First gear on the motor shaft of a toy's planetary gearbox. Positions are measured forward from the motor's mounting face.

- Shaft: plain steel, 2.0 mm across, reaching 9 mm forward. The gear must stay fast on it without glue or a flat, also when warm and damp.
- Motor boss: 6.1 mm across, ending at 1.6 mm.
- Planets: three in acetal, 14 teeth, module 0.5, 20 degrees, 6 mm from the shaft's axis, between 1.7 and 4.6 mm.
- A carrier disc turns on the same shaft from 4.7 mm on, at another speed; the gear must not rub on it.
- The stage reduces 4.8 to 1 inside a fixed 38-tooth ring.
- 3.7 N mm stalled; 13,000 rpm free.
- 100,000 a year.

With a 38-tooth ring, 4.8 to 1 means 38 / 3.8 = 10 teeth. So small a gear has a root only 3.8 mm across, and the shaft takes half of that. Holding on is the hard part.

The bore is 1.9 mm, 0.1 mm tight, which stretches it by about 5 %. PA6 takes that; a stiffer plastic might split along a tooth gap. It creeps, but even if only 5 MPa of pressure is left, friction holds 5 × 0.2 × π × 2 × 2.4 × 1 = 15 N mm, four times the stall torque. Nylon also suits the acetal planets.

The gear is 2.4 mm wide, half a millimetre narrower than the planets. Pressed on to 4.6 mm, it starts at 2.2 mm and leaves 0.6 mm to the motor's boss. The gate's stub, on that face, has room there, and the carrier side stays flat. The 1.5 N at the pitch circle does not need the missing width.

The part in CadQuery (millimetres):

```python
"""Sun. Narrower than its planets, so that its gate clears the motor's boss.

z = 0 is the face toward the carrier, 4.6 forward of the motor's mounting face; Z points back to the motor.
"""

import math
import cadquery as cq

GATE_WELL = 0.5  # the room for a gate's vestige, where another piece lies or runs close by
STAGE_MODULE = 0.5
SUN_TEETH = 10
PLANET_W = 2.9
STAGE_BACKLASH = 0.3  # in modules
SUN_BORE = 1.9  # 0.1 tight on the motor's shaft, so that it still grips when damp and warm
PRESSURE = math.radians(20)


def flank(teeth, module, low, high, backlash=0.15):
    """(radius, half the tooth's angle) along an involute, from low to high modules off the pitch circle."""
    pitch = teeth * module / 2
    involute = lambda a: math.tan(a) - a
    half = lambda r: (math.pi - backlash) / (2 * teeth) + involute(PRESSURE) - involute(math.acos(min(1, pitch * math.cos(PRESSURE) / r)))
    return [(r, half(r)) for r in (pitch + module * (low + (high - low) * k / 5) for k in range(6))]


def toothed(teeth, side):
    """The closed outline of a ring of teeth with that flank."""
    point = lambda r, a: (r * math.cos(a), r * math.sin(a))
    (root, wide), (tip, narrow), step = side[0], side[-1], 2 * math.pi / teeth
    outline = cq.Workplane("XY").moveTo(*point(root, -wide))
    for a in (step * k for k in range(teeth)):
        outline = (
            outline.spline([point(r, a - half) for r, half in side[1:]], includeCurrent=True)
            .threePointArc(point(tip, a), point(tip, a + narrow))
            .spline([point(r, a + half) for r, half in side[-2::-1]], includeCurrent=True)
            .threePointArc(point(root, a + step / 2), point(root, a + step - wide))
        )
    return outline.close()


sun = (
    toothed(SUN_TEETH, flank(SUN_TEETH, STAGE_MODULE, -1.2, 0.95, STAGE_BACKLASH))
    .extrude(PLANET_W - GATE_WELL)
    .faces(">Z")
    .workplane(origin=(0, 0, 0))
    .hole(SUN_BORE)
)

result = sun
```
